- First segment of a robot finger, between knuckle and middle joint. 3,200 a year (four per hand).
- Datum: knuckle pivot at (0, 0), X toward the middle joint, Y toward the palm side, mm.
- Knuckle: M3 screw at (0, 0), in a steel bracket on the inner face.
- Middle joint: M3 screw at (40, 0). The next segment turns on the inner face, 0.5 mm away.
- Pushrod: ball stud with M2 thread at (-4.5, -10.6), ball on the outer face. Up to 10 N.
- Link to the fingertip: M2 pin at (45.4, 6.9), link on the outer face. The next segment sweeps under this pin, so nothing may project there.
- The segment swings 56 degrees. When 5 N rests on the closed finger beyond it, the segment is pulled with about 28 N between its two joints.
- Used indoors, dry, by learners.

All four pins are parallel, so this is a flat plate: 4 mm cast acrylic, laser cut, with the pin holes drilled afterwards. Drilling them 0.1 mm over the screw keeps the finger from wobbling.

A heel of 11.3 mm radius joins the knuckle to the ball stud and leaves 5.4 mm from the stud's centre to the edge. The middle joint sits in a 9 mm radius. The link pin lies almost at the edge of that round, so it gets a lobe of its own, 3.5 mm in radius. Its screw is sunk from the inner face, where the next segment passes, and the lobe leaves 1.5 mm of acrylic round the 4 mm seat.

Inside corners between the rounds are filled to a 1.5 mm radius against cracking. The body also has a 10 x 3.2 mm slot.

The model, in CadQuery:

```python
"""Root segment."""

from math import cos, radians, sin
import cadquery as cq

PLATE = 4
M2_DRILL, M3_DRILL = 2.1, 3.1  # pivots drilled in the acrylic, for little play
SINK_D = 4
INSIDE_R = 1.5  # inside corners of the acrylic are rounded, so that cut edges don't crack


def polar(r, angle):
    return cq.Vector(r * cos(radians(angle)), r * sin(radians(angle)), 0)


ROOT = 40
BALL, ROOT_PIN = polar(11.5, -113), polar(8.7, 52)
ROOT_EDGE = [(-2, 5.3), (20, 3.8), (33, 3.8), (46, -6), (41, -8.9), (0, -13.5)]
ROOT_HEEL, ROOT_SLOT, ROOT_SLOT_SIZE = ((-1.5, -5.5), 11.3), (15, -4), (10, 3.2)
BIG_JOINT_R = 9
LOBE_R = 3.5


def outline(corners, radius, discs=()):
    """A polygon joined with discs (centre, radius), as a plate with rounded inside corners."""
    plate = cq.Workplane("XY").polyline(corners).close().extrude(PLATE)
    for centre, r in discs:
        plate = plate.union(cq.Workplane("XY").pushPoints([centre]).circle(r).extrude(PLATE))
    # the discs cover the outside corners; beyond x = 48 the edge is all round
    return plate.edges("|Z").filter(lambda e: e.Center().x < 48).fillet(radius)


joint = cq.Vector(ROOT, 0, 0)
pin = joint + ROOT_PIN
plate = outline(ROOT_EDGE, INSIDE_R, [ROOT_HEEL, (joint, BIG_JOINT_R), (pin, LOBE_R)])

slot = (
    cq.Workplane("XY")
    .pushPoints([ROOT_SLOT])
    .rect(*ROOT_SLOT_SIZE)
    .extrude(PLATE)
    .edges("|Z")
    .fillet(1)
)

# An acrylic plate with its pivot holes; sunk heads let the next layer pass.
result = (
    plate.cut(slot)
    .faces(">Z").workplane(origin=(0, 0, 0))
    .pushPoints([(0, 0), joint]).hole(M3_DRILL)
    .faces(">Z").workplane(origin=(0, 0, 0))
    .pushPoints([BALL]).hole(M2_DRILL)
    .faces("<Z").workplane(origin=pin.toTuple())
    .cskHole(M2_DRILL, SINK_D, 90)
)
```
